A pleated fabric duct carries warm air, about 45 °C, from a fan on a rocking tray to an outlet in the floor, and the same part must join it at both ends, so 300 are needed a year. The fan is 80 mm square and 25 mm thick, with M4 holes on a 71.5 mm square, and its 30 mm screws must still reach 3 mm into a thread behind it; the floor has a 76 mm outlet and M4 threads on the same square. The duct ends in plain cuffs of 74 mm bore and 1.5 mm cloth, each held by a cable tie 3.6 mm wide, and the rocking tugs at them all the time.

A square flange with a short round spigot fits fan and floor alike. The flange is 80 mm square and 2 mm thick: 30 - 25 - 2 leaves the 3 mm of thread the fan's screws need.

The spigot is 74 mm outside, so the cuff fits snugly. A bead near its rim stands 0.6 mm proud and keeps the tied cuff from creeping off. Between flange and bead there are 5.5 mm, room for the 3.6 mm tie. The whole part is only 9 mm high, which leaves the length to the pleats.

Inside, the bore eases from 72 to 70 mm over the first 3 mm, so the wall behind the tie is 2 mm thick.

PA12 takes the warmth and the constant tugging. It is sintered standing on its flange, without a tool for the bead.

The model, in CadQuery:

```python
"""Duct spigot. One on the floor and one on the fan; a cable tie holds the duct's cuff behind its bead."""

import cadquery as cq

FAN_S = 80
FAN_PITCH = 71.5
GUARD_T = 2
SHROUD_BORE = 70
SPIGOT_D = 74
SPIGOT_H = 9
SPIGOT_CUFF = 7.5
SPIGOT_BEAD = 0.6

CLEARANCE = {2: 2.4, 3: 3.4, 4: 4.5, 5: 5.5, 6: 6.6, 8: 9}

r, bore = SPIGOT_D / 2, SHROUD_BORE / 2

plate = (
    cq.Workplane("XY")
    .box(FAN_S, FAN_S, GUARD_T, centered=(True, True, False))
    .edges("|Z")
    .fillet(4)
    .faces(">Z")
    .workplane(origin=(0, 0, GUARD_T))
    .hole(SPIGOT_D - 1)
    .faces(">Z")
    .workplane(origin=(0, 0, GUARD_T))
    .rarray(FAN_PITCH, FAN_PITCH, 2, 2)
    .hole(CLEARANCE[4])
)

spigot = (
    cq.Workplane("XZ")
    .polyline(
        [
            (r, 0),
            (r, SPIGOT_CUFF),
            (r + SPIGOT_BEAD, SPIGOT_H - 0.8),
            (r, SPIGOT_H),
            (bore, SPIGOT_H),
            (bore, 3),
            (r - 1, 0),
        ]
    )
    .close()
    .revolve(360, (0, 0, 0), (0, 1, 0))
)

result = plate.union(spigot)
```
